Design the top frame of a four-wheeled welding tractor; 300 a year, beside the arc. Datum: floor under its middle; x travel, y toward the weld, z up, mm.

- Drive case beneath: x −85..80, y −40..43, top z 56; pocketed above z 43 at x>74, y −24..1. M4 at (62,−15), (±62,26).
- Control box on z 61: M4 through (−72,−33.5), (−52,−33.5), (−44.5,3.5); M3 (−76.5,26), (−53.5,26); 22.5 sleeve (−71.3,−5.5); 11 cable bush (−47.5,−15.5).
- Carrying handle: M5 (−28.5,−41), (−28.5,12), 1.05 kN up each.
- Torch column on z 61: M5 (80.5,−11.5), (70.5,56).
- End faces x ±85, as (y,z): 6 mm guide dowels (52,27.5). Right also: M6 (22,27.5), bow M5 (±47,48.5), switch M3 (−22,26), (−22,34), 3 mm lead laid beforehand (−35.5,37.5).
- Wheels: 55 diameter, x ±48.8, z 27.5, |y| 45..58.
- Torch shield: |x|<26.5, y>37; bends outward, 2 mm inside radius, into wings on the deck's rear edge, y 62.5.
- Wheel guard below: M3 (±18,−48.5).

Deck, end walls and thread bosses have to hold one another's positions, so I mill them from one block of 6061-T6, 170 x 125 x 40 mm. Folded sheet would need the bosses added.

Deck and walls are 5 mm thick. That puts the underside at z 56, on the case and 1 mm over the tyres. In the handle's threads, 1.05 kN over π x 5 x 5 mm is 13 MPa.

The left wall is open from y −40.2 to 43.2, because the case runs through to that end. The right wall is whole and carries bow, switch and guide arm. A 5 mm slot, open at its lower edge, lets it come down over the lead.

Five millimetres of thread is short for the torch column. A 12 mm round lug goes down into the case's pocket and gives the front screw 12.5 mm. At the rear a pad gives 8.5 mm and stays 2.5 mm clear of the tyre. The torch notch is 55 mm wide, 1 mm clear of the shield on each side. Sharp corners at the deck's rear edge would run 0.25 mm into the shield's bends, so both are rounded to 1.5 mm.

The model, in CadQuery:

```python
"""Chassis. The deck with its end walls."""

from math import hypot, sqrt

import cadquery as cq

BOTH = (-1, 1)
M5_PITCH = 0.8
DRILL_POINT = 0.3  # height of a 118 degree point, in diameters
TIGHT = 0.02  # a dowel's seat is reamed so much under its size

AXLE_X = 48.8
DECK_L, DECK_W, DECK_Z, DECK_T = 170, 125, 61, 5
END_X, UNDER_DECK, WING_Z = DECK_L / 2, DECK_Z - DECK_T, 21
CASE_Y = (-40, 33)
WALL_T = 10  # the drive case's rear wall
WALL_Y = CASE_Y[1] + WALL_T
NOTCH_X, NOTCH_Y, NOTCH_R = 27.5, 37, 2.5
NOTCH_MOUTH_R = 1.5  # clears the inside of the torch shield's bends
MODULE = 1.25
WORM_D = 15
WHEEL_TEETH = 24
GEAR_D = WHEEL_TEETH * MODULE
WORM_CENTRES = (WORM_D + GEAR_D) / 2
WORM_X = -AXLE_X - WORM_CENTRES
WORM_Y = -5.5
SLEEVE_D = 22.5
BOW_SENSOR = (10, 10, 20)
BOW_SENSOR_AT = (116, -37, 34.7)
SENSOR_HEEL_Y = BOW_SENSOR_AT[1] + BOW_SENSOR[0] / 2
SENSOR_FOOT_SCREWS = [(SENSOR_HEEL_Y + 10, z) for z in (26, 34)]
BOX_X = -65
BASE_SCREWS = [(-72, -33.5), (-52, -33.5), (-44.5, 3.5)]
BOX_FOOT_SCREWS = [(BOX_X + s * 11.5, 26) for s in BOTH]
CABLE_HOLE, CABLE_HOLE_D = (-47.5, -15.5), 11  # passes the sensors' plugs
GROOVE_W = 5
GROOVE_FRONT = -35.5
LEAD_SLOT_Z = (WING_Z - GROOVE_W, 43)  # the chassis's right wall comes down over the lead
FOOT_X = -28.5
FOOT_Y = -14.5
FOOT_PITCH = 53
INSULATOR_SCREWS = [(80.5, -11.5), (70.5, 56)]  # the torch column's; a key reaches the second when the torch's slide is wound back
ARM_Z = 27.5
ARM_BOLT_Y = 22
ARM_DOWEL_Y = 52
BOW_Z, BOW_PITCH = 48.5, 94  # a standard bow handle
GUARD_SCREWS = [(s * 18, -48.5) for s in BOTH]
CASE_SCREWS = [(62, -15), (-62, 26), (62, 26)]
FOOT_SCREWS = [(FOOT_X, FOOT_Y + s * FOOT_PITCH / 2) for s in BOTH]
LUG_R = 6
LUG_Z = 43.5
LUG_BLEND = 8.2
PAD_X, PAD_Y, PAD_Z = 65.5, 51.3, 52.5  # under the torch column's rear screw

WALL_X = END_X - DECK_T  # inside of the end walls

channel = cq.Workplane("XY").rect(2 * WALL_X, 2 * DECK_W).extrude(UNDER_DECK)

# the left wall is open for the drive case
case_opening = (
    cq.Workplane("XY", origin=(-DECK_L / 2, (CASE_Y[0] + WALL_Y) / 2, 0))
    .rect(DECK_L, WALL_Y - CASE_Y[0] + 0.4)
    .extrude(UNDER_DECK)
)

# the lug around the front insulator screw, blended into the right wall
lug_x, lug_y = INSULATOR_SCREWS[0]
blend_dx = lug_x - (WALL_X - LUG_BLEND)
blend_dy = sqrt((LUG_R + LUG_BLEND) ** 2 - blend_dx**2)
share = LUG_R / hypot(blend_dx, blend_dy)
tangent_x, tangent_dy = lug_x - share * blend_dx, share * blend_dy
lug = (
    cq.Workplane("XY", origin=(0, 0, LUG_Z))
    .moveTo(END_X, lug_y - blend_dy)
    .lineTo(WALL_X, lug_y - blend_dy)
    .radiusArc((tangent_x, lug_y - tangent_dy), -LUG_BLEND)
    .threePointArc((lug_x - LUG_R, lug_y), (tangent_x, lug_y + tangent_dy))
    .radiusArc((WALL_X, lug_y + blend_dy), -LUG_BLEND)
    .lineTo(END_X, lug_y + blend_dy)
    .close()
    .extrude(DECK_Z - LUG_Z)
)

pad = (
    cq.Workplane("XY", origin=(0, 0, PAD_Z))
    .moveTo(PAD_X, PAD_Y)
    .lineTo(WALL_X - LUG_BLEND, PAD_Y)
    .radiusArc((WALL_X, PAD_Y - LUG_BLEND), LUG_BLEND)
    .lineTo(END_X, PAD_Y - LUG_BLEND)
    .lineTo(END_X, DECK_W / 2)
    .lineTo(PAD_X, DECK_W / 2)
    .close()
    .extrude(DECK_Z - PAD_Z)
)

lead_slot = (
    cq.Workplane("YZ", origin=(END_X, GROOVE_FRONT, sum(LEAD_SLOT_Z) / 2))
    .slot2D(LEAD_SLOT_Z[1] - LEAD_SLOT_Z[0] + GROOVE_W, GROOVE_W, 90)
    .extrude(-DECK_T)
)

# the notch for the torch
notch = (
    cq.Workplane("XY", origin=(0, NOTCH_Y + DECK_W / 2, 0))
    .rect(2 * NOTCH_X, DECK_W)
    .extrude(DECK_Z)
    .edges("|Z")
    .fillet(NOTCH_R)
)

chassis = (
    cq.Workplane("XY", origin=(0, 0, WING_Z))
    .box(DECK_L, DECK_W, DECK_Z - WING_Z, centered=(True, True, False))
    .cut(channel)
    .cut(case_opening)
    .union(lug)
    .union(pad)
    .cut(lead_slot)
    .cut(notch)
)

# the notch's mouth
chassis = (
    chassis.edges("|Z")
    .edges(
        cq.selectors.BoxSelector(
            (-NOTCH_X - 1, DECK_W / 2 - 1, UNDER_DECK),
            (NOTCH_X + 1, DECK_W / 2 + 1, DECK_Z),
        )
    )
    .fillet(NOTCH_MOUTH_R)
)

# holes through the deck
deck_top = cq.Workplane("XY", origin=(0, 0, DECK_Z))
chassis = (
    chassis.copyWorkplane(deck_top)
    .pushPoints([(WORM_X, WORM_Y)])
    .hole(SLEEVE_D + 0.5)
    .copyWorkplane(deck_top)
    .pushPoints(BASE_SCREWS)
    .hole(4.5)
    .copyWorkplane(deck_top)
    .pushPoints(CASE_SCREWS)
    .cskHole(4.5, 9.4, 90)
    .copyWorkplane(deck_top)
    .pushPoints([CABLE_HOLE])
    .cskHole(CABLE_HOLE_D, CABLE_HOLE_D + 2 * 0.5, 90)
    .copyWorkplane(deck_top)
    .pushPoints(GUARD_SCREWS + BOX_FOOT_SCREWS)
    .hole(3)
    .copyWorkplane(deck_top)
    .pushPoints(FOOT_SCREWS + [INSULATOR_SCREWS[1]])
    .hole(5)
)

# front insulator screw: a blind M5 thread and its drilled pilot
thread_depth = 12.5
pilot_d = round(5 - M5_PITCH + 0.01, 1)
pilot_depth = thread_depth + 2.5 * M5_PITCH
front_insulator_screw = (
    cq.Workplane("XZ", origin=(lug_x, lug_y, DECK_Z))
    .polyline(
        [
            (0, 0),
            (5 / 2, 0),
            (5 / 2, -thread_depth),
            (pilot_d / 2, -thread_depth),
            (pilot_d / 2, -pilot_depth),
            (0, -pilot_depth - DRILL_POINT * pilot_d),
        ]
    )
    .close()
    .revolve(360, (0, 0), (0, 1))
)
chassis = chassis.cut(front_insulator_screw)

# holes through the end walls
right_end = cq.Workplane("YZ", origin=(END_X, 0, 0))
left_end = cq.Workplane("ZY", origin=(-END_X, 0, 0))
dowel_d = 6 - TIGHT
chassis = (
    chassis.copyWorkplane(right_end)
    .pushPoints([(s * BOW_PITCH / 2, BOW_Z) for s in BOTH])
    .hole(5, DECK_T)
    .copyWorkplane(right_end)
    .pushPoints(SENSOR_FOOT_SCREWS)
    .hole(3, DECK_T)
    .copyWorkplane(right_end)
    .pushPoints([(ARM_BOLT_Y, ARM_Z)])
    .hole(6.6, DECK_T)
    .copyWorkplane(right_end)
    .pushPoints([(ARM_DOWEL_Y, ARM_Z)])
    .cskHole(dowel_d, dowel_d + 2 * 0.3, 90, DECK_T)
    .copyWorkplane(left_end)
    .pushPoints([(ARM_Z, ARM_DOWEL_Y)])
    .cskHole(dowel_d, dowel_d + 2 * 0.3, 90, DECK_T)
)

result = chassis
```
